Design the landing leg of a camera quadcopter, four to an aircraft and 80,000 a year, all alike. Datum: the centre of a 10 mm cable hole in the level seat under an arm, x outward.

The seat is about 25 x 30 mm, centred 1 mm inboard. Vertical 2.2 x 9.5 screws enter it from below at (-6.5, ±10.3) and (5, ±11.9) and need 6 mm of thread in the arm. The leg leans outward by 27 degrees. A soft foot goes on its end, with its sole 130.5 below the seat and its centre 61.4 outward. The foot's socket is 12.3 deep and 10.3 across at its bottom, with a flat 3.75 from the axis that must set the sole level.

One leg in four also houses a compass strip, 1 thick, 15 wide for 36 mm and then 12.3 wide to 78 mm, put in from the top. Loads at the foot are 50 N upward or 30 N inward.

The inward snag rules: 30 N at 130 mm gives 3.9 N m at the seat. A hollow ABS post, 19 mm outside and 16.2 inside there, sees 12 MPa. It steps down to 16.2 and 13.9 mm as the bending falls, and the worst step stays at 13 MPa.

I draw the injection mould along the leg's axis, so one core forms the whole bore with a wall of about 1.4 mm. The screws stand 27 degrees off that axis, so their holes in the 3.5 mm flange are short slots that a straight screw still passes.

Rails in the bore take the strip's edges with 0.2 mm of play just above the rails' roots, which their draft opens to 0.6 mm at the tops, and a floor stops its end. They are in every leg, so one mould makes all four. The 11 mm spigot stretches the foot's socket, a barb ring 0.22 mm high bites into it, and a flat 4.1 mm from the axis keys it. The ring would lock in a cavity that opens along the axis, so two slides form the spigot and draw square to its flat.

The part in build123d (millimetres):

```python
"""Leg. A hollow post along -z, in three stages; its flange lies level in the product."""

import math
from build123d import *

WALL = 1.5
RIB = 0.9
CLEAR_D = 2.5
LEG_LEAN = 27
LEG_STAGES = ((40, 19, 18.2), (82, 16.2, 15.3), (121, 13.9, 12.8))  # length from the top, upper and lower diameter
LEG_SPIGOT_D = 11
LEG_LENGTH = 133
LEG_BARB = 0.22
LEG_FLANGE, LEG_EARS, LEG_EAR_R = 3.5, ((-6.5, 10.3), (5, 11.9)), 3.2  # the inner and the outer pair of screws
LEG_FLAT = 4.1  # from the spigot's axis; it keeps the foot's sole level
COMPASS_RAILS, COMPASS_SLOT = ((-39.2, -18, 6.95), (-81.2, -58, 5.8)), 1.15  # root, top and inner edge of the rails in the bore
COMPASS_TAIL = (78, 12.3)


def tan(degrees):
    return math.tan(math.radians(degrees))


def rib(a, b, root, edge, thick=RIB):
    """A drafted rib from a to b in plan, from the height of its root to that of its free edge."""
    a, b, grown = Vector(a), Vector(b), 2 * abs(edge - root) * tan(0.6)
    with BuildPart() as web:
        with BuildSketch():
            Rectangle((b - a).length + grown, thick + grown)
        extrude(amount=abs(edge - root), taper=0.6)
    return Pos((a + b) / 2 + Vector(0, 0, root)) * Rot(0, 0, math.degrees(math.atan2((b - a).Y, (b - a).X))) * Rot(180 * (edge < root), 0, 0) * web.part


LEG_TOP = Plane((0, 0, 0), x_dir=(math.cos(math.radians(LEG_LEAN)), 0, -math.sin(math.radians(LEG_LEAN))), z_dir=(math.sin(math.radians(LEG_LEAN)), 0, math.cos(math.radians(LEG_LEAN))))


def leg_bore_profile(inset):
    """Radius and height of the leg's core: it follows the three stages down."""
    (s1, a1, b1), (s2, a2, b2), (s3, a3, b3) = LEG_STAGES
    stages = [(a1, 0), (b1, 3 - s1), (a2, 0.8 - s1), (b2, 3 - s2), (a3, 0.8 - s2), (b3, 4 - s3), (LEG_SPIGOT_D, 1 - s3), (LEG_SPIGOT_D - 0.25, inset + 0.3 - LEG_LENGTH)]
    return [(0, 8), (a1 / 2 - inset + 0.09, 8), *((d / 2 - inset, z) for d, z in stages[1:]), (0, stages[-1][1])]


def leg_room():
    """The leg's core. Two pairs of rails on each side take the compass's edges, and a floor its end."""
    wall, shoulder = WALL - 0.1, LEG_STAGES[-1][0]
    with BuildPart() as room:
        with BuildSketch(Plane.XZ):
            Polygon(*leg_bore_profile(wall), align=None)
        revolve(axis=Axis.Z)
        for root, top, inner in COMPASS_RAILS:
            y = (COMPASS_SLOT + RIB) / 2 + (top - root) * tan(0.6)
            add([rib((sx * inner, sy * y), (sx * (inner + 2), sy * y), root, top) for sx in (-1, 1) for sy in (-1, 1)], mode=Mode.SUBTRACT)
        add([rib((sx * (inner - 0.15), 0), (sx * (inner + 2), 0), root, -COMPASS_TAIL[0], COMPASS_SLOT + RIB) for sx in (-1, 1)], mode=Mode.SUBTRACT)
        # the wall stays even behind the spigot's flat
        with BuildSketch(Plane.YZ):
            Polygon((LEG_SPIGOT_D / 2, 3.5 - shoulder), (LEG_FLAT - wall + 0.1, 0.8 - shoulder), (LEG_FLAT - wall - 0.05, -LEG_LENGTH), (LEG_SPIGOT_D / 2, -LEG_LENGTH), align=None)
        extrude(amount=LEG_SPIGOT_D, both=True, mode=Mode.SUBTRACT)
    return room.part


def spigot_flat(less):
    """What the flat takes off the spigot; less brings the flat nearer to the axis."""
    return Pos(0, LEG_FLAT - less, -LEG_STAGES[-1][0]) * Box(LEG_SPIGOT_D, 3, LEG_LENGTH, align=(Align.CENTER, Align.MIN, Align.MAX), mode=Mode.PRIVATE)


(s1, a1, b1), (s2, a2, b2), (s3, a3, b3) = LEG_STAGES
along, skew = -LEG_FLANGE / math.cos(math.radians(LEG_LEAN)), LEG_FLANGE * tan(LEG_LEAN)
with BuildPart() as leg:
    with BuildSketch(Plane.XZ):
        stages = [(a1 + 0.16, 8), (b1, 0.5 - s1), (b1 - 0.8, -s1), (a2, -s1), (b2, 0.5 - s2), (b2 - 0.8, -s2), (a3, -s2), (b3, -s3)]
        # the spigot has a barb ring that bites into the foot
        neck = LEG_SPIGOT_D - 0.08
        spigot = [(LEG_SPIGOT_D + 0.1, -s3), (neck, 5.5 - LEG_LENGTH), (neck + 2 * LEG_BARB, 5.2 - LEG_LENGTH), (LEG_SPIGOT_D - 0.22, 0.8 - LEG_LENGTH), (LEG_SPIGOT_D - 1.4, -LEG_LENGTH)]
        Polygon((0, 8), *[(d / 2, z) for d, z in stages + spigot], (0, -LEG_LENGTH), align=None)
    revolve(axis=Axis.Z)
    split(bisect_by=LEG_TOP, keep=Keep.BOTTOM)
    # the flange and its four screw slots
    (x0, y0), (x1, y1) = LEG_EARS
    for z, less in ((0, 0), (along, 0.1)):
        with BuildSketch(Plane((0, 0, z), LEG_TOP.x_dir, LEG_TOP.z_dir)):
            Ellipse(a1 / 2 / math.cos(math.radians(LEG_LEAN)) + 0.9 - less, a1 / 2 + 0.9 - less)
            for way in (-1, 1):
                SlotCenterPoint(((x0 + x1 - skew) / 2, way * (y0 + y1) / 2), (x1 - skew / 3, way * y1), 2 * (LEG_EAR_R - less))
    loft(ruled=True)
    for at in [(x - skew / 2, way * y) for x, y in LEG_EARS for way in (-1, 1)]:
        for z, more in ((0, 0), (along, 0.12)):
            with BuildSketch(Plane((0, 0, z), LEG_TOP.x_dir, LEG_TOP.z_dir)):
                with Locations(at):
                    SlotCenterToCenter(skew, CLEAR_D + more)
        loft(ruled=True, mode=Mode.SUBTRACT)
    add([leg_room(), spigot_flat(0)], mode=Mode.SUBTRACT)

result = leg.part
```
